Insulation and wire carrier for a fan stator, one per fan, 500,000 a year.

Datum: the middle of the steel stack, which is 2.5 mm high. The stack has a yoke of 10.6 mm diameter and four poles at 0, 90, 180 and 270°, with necks 2.6 mm wide that end in shoes at 9.3 mm radius. Each neck takes about 2.9 mm² of winding section per side, in 0.075 mm enamelled wire at 5 V.

Three square pins, 0.64 mm, stand at 7 mm radius at 45, 135 and 225°. They reach 6.5 mm down into a circuit board whose upper face is 5.15 mm below the datum. The wire ends are wrapped and soldered on them, and they fix the board's angle, so they must not turn or slip. A tube of 8 mm diameter comes up from below to the stack. The rotor's roof turns 4.35 mm above the datum.

Wire of 0.075 mm is easily cut by a steel edge, so every edge it passes must be covered. I mould the bobbin in PA6 straight over the stack: there is no clearance to lose, nothing to fit, and the plates are held together for winding. The tool is cut to the stack's true size, because steel doesn't shrink.

Each neck gets a 0.7 mm skin. A ring round the yoke and a cheek 1 mm thick by each shoe keep the turns in place, with 2.4 mm between them. Wound 1.2 mm deep, that gives 2.9 mm² a side. The ring and cheeks stand 1.3 mm over the skin, the cheeks on all four sides of the neck. At 1 mm they would leave the last 0.2 mm of the coil, about two layers, with nothing to hold it, and a turn that slips over a cheek meets the bare steel of the shoe. The ring and cheeks reach 3.25 mm either side of the datum, clear of roof and board, and the ring's 10 mm bore passes the tube.

Between the poles stand three lugs, 2.6 mm deep, for the pins. Their round holes are 0.82 mm, while a 0.64 mm square pin measures 0.9 mm across its corners. The corners bite in, so the pins neither turn nor slip.

The part in CadQuery (millimetres):

```python
"""Bobbin. Moulded over the stack, about its middle: a ring, a sleeve and an outer cheek on each pole, and a lug for each terminal pin."""

import math
import cadquery as cq

PLAY = 0.2
TUBE = 7.6
STATOR = 21
YOKE = 10.6
POLES = 4
POLE = 2.6
SHOE = 1.2
SLOT = 1.6
PARK = 0.3
PLATE = 0.5
PLATES = 5
SKIN = 0.7
CHEEK = 1
CHEEK_H = 1.3  # of ring and cheeks over the skin; the coil is 1.2 deep
COIL_FROM = 6
COIL_TO = 8.4
LUG = 2.4
LUG_H = 2.6
TERMINAL_R = 7
TERMINAL_ANGLES = (45, 135, 225)
LUG_BORE = 0.82
STACK_H = PLATES * PLATE


def polar(radius, angle):
    return radius * math.cos(math.radians(angle)), radius * math.sin(math.radians(angle))


TERMINALS = [polar(TERMINAL_R, angle) for angle in TERMINAL_ANGLES]


def is_rounded(edge):
    v = edge.Center()
    return math.hypot(v.x, v.y) < STATOR / 2 - SHOE + 0.01 or abs(abs(v.x) - abs(v.y)) < SLOT


def make_lamination(height=PLATE):
    """Four poles. Each shoe falls away on one side, which parks the rotor off dead centre."""
    shoes = cq.Workplane("XY").circle(STATOR / 2).circle(STATOR / 2 - SHOE).extrude(height)
    for turn in (45, 135):
        slot = cq.Workplane("XY").rect(2 * STATOR, SLOT).extrude(height)
        shoes = shoes.cut(slot.rotate((0, 0, 0), (0, 0, 1), turn))
    pole = (
        cq.Workplane(obj=shoes.solids(">X").val())
        .intersect(cq.Workplane("XY").center(0, 1.5 * PARK).circle(STATOR / 2).extrude(height))
        .union(cq.Workplane("XY").box(STATOR / 2 - SHOE / 2, POLE, height, centered=(False, True, False)))
    )
    plate = cq.Workplane("XY").circle(YOKE / 2).extrude(height)
    for i in range(POLES):
        plate = plate.union(pole.rotate((0, 0, 0), (0, 0, 1), i * 360 / POLES))
    plate = plate.edges("|Z").filter(is_rounded).fillet(PLATE / 2)
    return plate.cut(cq.Workplane("XY").circle(TUBE / 2).extrude(height))


core = STACK_H + 2 * SKIN
bobbin = (
    cq.Workplane("XY")
    .circle(COIL_FROM)
    .circle(COIL_FROM - CHEEK)
    .extrude(core / 2 + CHEEK_H, both=True)
)
sleeves = (
    cq.Workplane("XY")
    .polarArray(COIL_FROM - CHEEK / 2, 0, 360, POLES)
    .box(COIL_TO - COIL_FROM + CHEEK, POLE + 2 * SKIN, core, centered=(False, True, True))
)
cheeks = (
    cq.Workplane("XY")
    .polarArray(COIL_TO + CHEEK / 2 + 0.05, 0, 360, POLES)
    .box(CHEEK, POLE + 2 * SKIN + 2 * CHEEK_H, core + 2 * CHEEK_H)
)
bobbin = bobbin.union(sleeves).union(cheeks)
for angle in TERMINAL_ANGLES:
    lug = (
        cq.Workplane("XY")
        .pushPoints([polar(TERMINAL_R - PLAY, angle)])
        .slot2D(2 * PLAY + LUG, LUG, angle)
        .extrude(-LUG_H)
    )
    bobbin = bobbin.union(lug)
bobbin = bobbin.cut(cq.Workplane("XY").pushPoints(TERMINALS).circle(LUG_BORE / 2).extrude(-LUG_H))
bobbin = bobbin.cut(make_lamination(STACK_H).translate((0, 0, -STACK_H / 2)))

result = bobbin
```
